A canvas of up to 3 kg stands on this cross piece, which slides along the outside of an easel's lid. Heights are from the lid's face, distances from its centreline.

- A mast, 35 mm wide and 17 high, slides through under the ledge; canvases lean on it. They are up to 20 mm thick. Thin panels stand further forward, between 38 and 49 mm up.
- Two guides, 20 wide and 16 high with inner faces 18 out, are fixed to the ledge by 3 mm screws from below, 29 out and 3.5 mm down the slope from the ledge's middle plane. They reach 14 mm into it.
- Two brackets bear on its back, 3.5 up, with 3 mm screws at 128.5 and 146.5 out.
- Two 4 mm hooks pass through it along the slope, 125 out and 42 up.

The lid is 320 mm wide. Expect dew and paint. Quantity: 4,000 a year.

Carried at its ends and loaded in the middle, the ledge is a small beam: 30 N on a 257 mm span gives 1.9 N m. Beech with the grain along it is ample. At the weakest place, over the mast, at least 13 x 35.5 mm of wood remains and sees about 2 MPa.

The piece is 364 x 20 x 50 mm, sawn and then routed. Two steps run along its upper face. The first, 22 mm wide and 7 deep, takes a canvas that leans on the mast. The second, 11 mm wide and 4 deep, takes panels. A 4.5 mm lip in front keeps them from sliding off.

From the back, a recess 76 mm wide and 12.5 deep lets the guides bear on the ledge. A deeper one, 36 mm wide, clears the mast by 1 mm. Screws get 2.1 mm pilots, and the hooks get 4.3 mm through holes so that they can turn.

The model, in CadQuery:

```python
"""Ledge."""

import cadquery as cq

SIDES = (-1, 1)
PILOT = {2.2: 1.6, 2.5: 1.8, 3: 2.1, 3.5: 2.5}  # by screw size
PLY = 3
PLAY = 0.5
WIDTH = 320
HALF = WIDTH / 2
LID_H = 24
LID_TOP = LID_H + PLY
LEDGE_X = 56
LEDGE_L, LEDGE_T, LEDGE_D, LEDGE_Z = 364, 20, 50, LID_TOP + 3.5
LEDGE_SEATS = ((12.5, 34.5, 7), (34.5, 45.5, 4))  # from, to, depth: canvases to 20 thick, panels
BRACKET_SCREWS = (14, 32)
BRACKET_Y = HALF + PLAY
GUIDE_W = 20
GUIDE_T = 16
GUIDE_SCREW_X = 52.5
MAST_W = 35
MAST_T = 17
GUIDE_Y, MAST_PASSAGE = MAST_W / 2 + PLAY, LID_TOP + MAST_T + 1 - LEDGE_Z
GUIDE_SCREW_Y = GUIDE_Y + 11
HOOK_D = 4
LEDGE_HOOK = (125, 38.5)


front = LID_TOP + GUIDE_T - LEDGE_Z

# its back at z = 0, the canvas on +x
ledge = cq.Workplane("XY").box(LEDGE_T, LEDGE_L, LEDGE_D, centered=(True, True, False))
for a, b, depth in LEDGE_SEATS:
    seat = cq.Workplane("XY", origin=(LEDGE_T / 2 - depth, 0, a)).box(
        LEDGE_T, LEDGE_L, b - a, centered=(False, True, False)
    )
    ledge = ledge.cut(seat)

for width, height in ((2 * (GUIDE_Y + GUIDE_W), front), (2 * GUIDE_Y, MAST_PASSAGE)):
    ledge = ledge.cut(
        cq.Workplane("XY").box(LEDGE_T, width, height, centered=(True, True, False))
    )

guide_holes = (
    cq.Workplane("XY", origin=(0, 0, front))
    .pushPoints([(GUIDE_SCREW_X - LEDGE_X, s * GUIDE_SCREW_Y) for s in SIDES])
    .circle(PILOT[3] / 2)
    .extrude(15)
)
bracket_holes = (
    cq.Workplane("XY")
    .pushPoints([(0, s * (BRACKET_Y - y)) for s in SIDES for y in BRACKET_SCREWS])
    .circle(PILOT[3] / 2)
    .extrude(11)
)
hook_holes = (
    cq.Workplane("YZ", origin=(-LEDGE_T / 2, 0, 0))
    .pushPoints([(s * LEDGE_HOOK[0], LEDGE_HOOK[1]) for s in SIDES])
    .circle((HOOK_D + 0.3) / 2)
    .extrude(LEDGE_T)
)

result = ledge.cut(guide_holes).cut(bracket_holes).cut(hook_holes)
```
